- Purpose: joins eight motor coils into two phases of four and connects a four-core cable. 24 V, 2 A a phase, about 100 °C.
- Origin: the motor's axis, seen from the shaft end; the cable arrives from -x. Sizes in mm.
- Coil pins, 0.8 across: eight at radius 18.3, from 12.4° every 45°; eight at radius 25.2, from -22.5° every 45°. They stand 1.6 beyond the surface that the board rests on.
- Guide posts, 1.5 across: radius 18.3 at -12.4°, 122.6° and 257.6°.
- Housing: a round boss of radius 16.8 inside; outside, an octagon of apothem 25.4 with flats at 0°, 45° and so on.
- Cable grommet: 13 wide, reaching in to x = -24.2.
- Cable cores, stripped, are soldered between the coils, where nothing lies behind the board.
- Needed: 50,000 a year.

Sixteen pins and four cores in a narrow ring are too many joints to wire by hand, so a circuit board does it: FR4, 1 mm thick, which leaves 0.6 mm of each pin standing out for solder.

The outline follows the room. The bore of 34.1 mm clears the boss by about 0.3, and the octagon of apothem 25 clears the wall by 0.4. A notch 14.5 wide, cut in to 22.5 mm from the axis, goes round the grommet.

Pin holes are 1.1 mm, 0.3 over the pins, because the posts do the locating. These enter slots 1.7 wide that open into the bore; a closed hole there would leave only a thin web.

The four core holes, 1 mm across, lie at radius 22.4 and at 112.5°, 157.5°, 202.5° and 247.5°. Those are the lines midway between coils, so a wire end that stands through touches no winding.

CAD program (OpenSCAD, mm):

```openscad
// Junction board.

$fn = 96;

POLES = 8;
POLE_W = 6.5;
LINER_T = 1;
LINER_PLAY = 0.1;
WIRE_PITCH = 0.55;
PIN_D = 0.8;
START_PIN_X = 17.9;  // where each coil's wire starts
FINISH_PIN_R = 25.2;  // where it ends, midway between two coils
POST_POLES = [0, 3, 6];  // uneven, so that the board fits one way only
BOARD_T = 1;
BOARD_APOTHEM = 25;
BOARD_BORE_D = 34.1;
BOARD_NOTCH_AT = 22.5;
BOARD_NOTCH_W = 14.5;
PIN_HOLE_D = 1.1;
LEAD_HOLE_D = 1;
POST_SLOT_W = 1.7;
LEAD_PAD_R = 22.4;
LEAD_POLES = [["black", 4], ["green", 6], ["blue", 5], ["red", 3]];  // each lead's hole lies between two coils, beside this pole's finish pin
POLE_PITCH = 360 / POLES;
HALF_POLE = POLE_PITCH / 2;
LINED = LINER_PLAY + LINER_T;
WRAP_R = (PIN_D + WIRE_PITCH) / 2;
START_PIN_Y = POLE_W / 2 + LINED + WIRE_PITCH / 2 - WRAP_R;  // beside the line of the coil's first wire, which wraps round the pin
eps = 0.01;

function polar(r, angle) = [r * cos(angle), r * sin(angle)];

POLE_ANGLES = [for (k = [0 : POLES - 1]) POLE_PITCH * k];
COIL_PINS = [[START_PIN_X, START_PIN_Y], polar(FINISH_PIN_R, -HALF_POLE)];  // start and finish of the coil on +x

function unit(v) = v / norm(v);

// Points of the arc of radius r that rounds corner p, between its neighbours a and b.
function corner_arc(a, p, b, r) =
    let (
        u = unit(a - p),
        v = unit(b - p),
        half = acos(u * v) / 2,
        centre = p + unit(u + v) * r / sin(half),
        start = p + u * r / tan(half) - centre,
        from = atan2(start.y, start.x),
        sweep = (u.x * v.y - u.y * v.x < 0 ? 1 : -1) * (180 - 2 * half),
        steps = ceil($fn * abs(sweep) / 360)
    )
    [for (i = [0 : steps]) centre + polar(r, from + sweep * i / steps)];

// Each corner is [x, y, radius].
module rounded_outline(corners) {
    n = len(corners);
    xy = [for (c = corners) [c.x, c.y]];
    polygon([
        for (i = [0 : n - 1])
            each corner_arc(xy[(i + n - 1) % n], xy[i], xy[(i + 1) % n], corners[i][2])
    ]);
}

function octagon_corners(apothem, r) =
    [for (a = POLE_ANGLES) [each polar(apothem / cos(HALF_POLE), a + HALF_POLE), r]];

// The board's octagon, with its notch for the cable grommet.
function notched_corners(apothem, r) =
    let (corners = octagon_corners(apothem, r))
    [
        for (i = [0 : 3]) corners[i],
        [-apothem, BOARD_NOTCH_W / 2, 0.5],
        [-BOARD_NOTCH_AT, BOARD_NOTCH_W / 2, 1],
        [-BOARD_NOTCH_AT, -BOARD_NOTCH_W / 2, 1],
        [-apothem, -BOARD_NOTCH_W / 2, 0.5],
        for (i = [4 : POLES - 1]) corners[i]
    ];

module post_slot() {
    hull()
        for (x = [-2 * POST_SLOT_W, 0])
            translate([x, 0]) circle(d = POST_SLOT_W);
}

// With the slots in its bore that take the guide posts.
module board_outline() {
    difference() {
        rounded_outline(notched_corners(BOARD_APOTHEM, 2));
        circle(d = BOARD_BORE_D, $fn = 192);
        for (k = POST_POLES)
            rotate(POLE_ANGLES[k])
                translate([START_PIN_X, -START_PIN_Y])
                    rotate(atan2(-START_PIN_Y, START_PIN_X))
                        post_slot();
    }
}

module board() {
    difference() {
        linear_extrude(BOARD_T) board_outline();
        translate([0, 0, -eps])
            linear_extrude(BOARD_T + 2 * eps) {
                for (a = POLE_ANGLES, p = COIL_PINS)
                    rotate(a) translate(p) circle(d = PIN_HOLE_D);
                for (lead = LEAD_POLES)
                    translate(polar(LEAD_PAD_R, POLE_ANGLES[lead[1]] - HALF_POLE))
                        circle(d = LEAD_HOLE_D);
            }
    }
}

board();
```
